A bench disc sander needs a foundation that carries the other 46 kg of the machine and takes 150 N pressed down 250 mm ahead of the paper. From the bench point below the disc's centre and the paper's face (x forward, y sideways), everything stands on a level face 35 mm up: the motor stand, which covers x -270 to -37 and y ±201, has M8 bolts at x -253 and -64, y ±189; the disc cover has M8 bolts at x -20, y ±202; the dust hood has M6 bolts at x 6, y ±192, and three tongues, 24 mm wide and 1.5 mm thick, that hook 8 mm down at x 144, y -144, 0 and 144, and on which it tips forward. All these bolts are driven from above and end up to 13 mm below the face, M8 bolts hold the machine to a bench space 600 mm wide and 650 mm deep, and 1,500 are needed a year.

The bolts need a raised deck with room below it, and the bench bolts need flanges that a spanner can reach. One 3 mm S235 sheet gives both: laser cut, folded and powder coated, it needs no pattern or mould.

The deck is 432 mm wide and 475 mm long. Its sides fold down and then outward into flanges at ±245 mm, with four 9 mm bench holes at y ±231, clear of the bends. Skirts fold down at front and rear to stiffen the deck. They end 0.5 mm above the bench, so the base stands on its flanges.

Nobody can hold a nut under the deck once it is bolted down, so the deck has pilot holes for weld nuts: six of 10.5 mm for M8 and two of 8 mm for M6. The tongue slots are 26 x 4.5 mm, which leaves room for the hood to tip.

CAD program (OpenSCAD, mm):

```openscad
// Base.

$fn = 96;

PLATE = 3;  // base and pedestal: sheet
PLATE_R = 3;  // inner bend radius
SHEET = 1.5;
CORNER_GAP = 0.5;  // between two folded walls
WELD_NUT_M6 = 8;  // DIN 929: pilot hole
WELD_NUT_M8 = 10.5;
BASE_REAR = -272;
BASE_FRONT = 203;
BASE_HALF = 245;
BASE_CORNER = 8;
DECK = 35;
DECK_HALF = 216;
BENCH_HOLE = 9;
BENCH_INSET = 40;
BENCH_Y = 231;
BENCH_HOLES = [for (x = [BASE_REAR + BENCH_INSET, BASE_FRONT - BENCH_INSET], s = [-1, 1]) [x, s * BENCH_Y]];
PEDESTAL_BOLTS = [for (x = [-253, -64], s = [-1, 1]) [x, s * 189]];
FOOT_Y = 202;
FOOT_X = -20;
FOOT_BOLTS = [for (s = [-1, 1]) [FOOT_X, s * FOOT_Y]];
HOOD_BOLTS = [for (s = [-1, 1]) [6, s * 192]];
TONGUE_W = 24;
TONGUE_X = 144;
TONGUE_Y = [-144, 0, 144];
TONGUE_SLOT = [4.5, TONGUE_W + 2];

LENGTH = BASE_FRONT - BASE_REAR;
MIDDLE = (BASE_FRONT + BASE_REAR) / 2;
BEND = PLATE_R + PLATE;  // outer bend radius
SHOULDER = DECK - BEND - PLATE;  // where the walls go on below the deck's bends
inside = DECK_HALF - PLATE;
eps = 0.01;

// points of an arc about c, from angle a to angle b
function arc(c, r, a, b, n = $fn / 4) =
    [for (i = [0 : n]) let (t = a + (b - a) * i / n) c + r * [cos(t), sin(t)]];

// section across the deck and its two bends
module deck_profile(width) {
    w = width / 2;
    left = [BEND - w, DECK - BEND];
    right = [w - BEND, DECK - BEND];
    bottom = SHOULDER - eps;  // runs into the walls
    polygon(concat(
        [[-w, bottom]],
        arc(left, BEND, 180, 90),
        arc(right, BEND, 90, 0),
        [[w, bottom], [w - PLATE, bottom]],
        arc(right, PLATE_R, 0, 90),
        arc(left, PLATE_R, 90, 180),
        [[PLATE - w, bottom]]
    ));
}

// The deck with its two bends along the given axis, down to the shoulder.
module bent_deck(length, width, axis) {
    translate([MIDDLE, 0, 0])
        if (axis == "X")
            rotate([90, 0, 90])
                linear_extrude(height = length, center = true)
                    deck_profile(width);
        else
            rotate([90, 0, 0])
                linear_extrude(height = width, center = true)
                    deck_profile(length);
}

// a side with its outward foot
module side() {
    bend_centre = [inside + BEND, BEND];
    difference() {
        translate([BASE_REAR, 0, 0])
            rotate([90, 0, 90])
                linear_extrude(height = LENGTH)
                    polygon(concat(
                        [[inside, SHOULDER]],
                        arc(bend_centre, BEND, 180, 270),
                        [[BASE_HALF, 0], [BASE_HALF, PLATE]],
                        arc(bend_centre, PLATE_R, 270, 180),
                        [[DECK_HALF, SHOULDER]]
                    ));
        // rounded corners of the foot
        translate([MIDDLE, 0, 0])
            for (m = [0, 1])
                mirror([m, 0, 0])
                    translate([LENGTH / 2 - BASE_CORNER, BASE_HALF - BASE_CORNER, -eps])
                        linear_extrude(height = PLATE + 2 * eps)
                            difference() {
                                square(BASE_CORNER + eps);
                                circle(r = BASE_CORNER);
                            }
    }
}

// the two end walls between the sides
module end_walls() {
    for (x = [BASE_REAR, BASE_FRONT - PLATE])
        translate([x, CORNER_GAP - inside, CORNER_GAP])
            cube([PLATE, 2 * (inside - CORNER_GAP), SHOULDER - CORNER_GAP]);
}

module holes(points, d) {
    for (p = points)
        translate([p[0], p[1], -eps])
            cylinder(d = d, h = DECK + 2 * eps);
}

module cutouts() {
    holes(concat(PEDESTAL_BOLTS, FOOT_BOLTS), WELD_NUT_M8);
    holes(HOOD_BOLTS, WELD_NUT_M6);
    for (y = TONGUE_Y)
        translate([TONGUE_X - SHEET / 2, y, -eps])
            linear_extrude(height = DECK + 2 * eps)
                square(TONGUE_SLOT, center = true);
    holes(BENCH_HOLES, BENCH_HOLE);
}

module base() {
    difference() {
        union() {
            bent_deck(LENGTH - 2 * BEND, 2 * DECK_HALF, "X");
            bent_deck(LENGTH, 2 * (DECK_HALF - BEND - PLATE / 2), "Y");
            side();
            mirror([0, 1, 0]) side();
            end_walls();
        }
        cutouts();
    }
}

base();
```
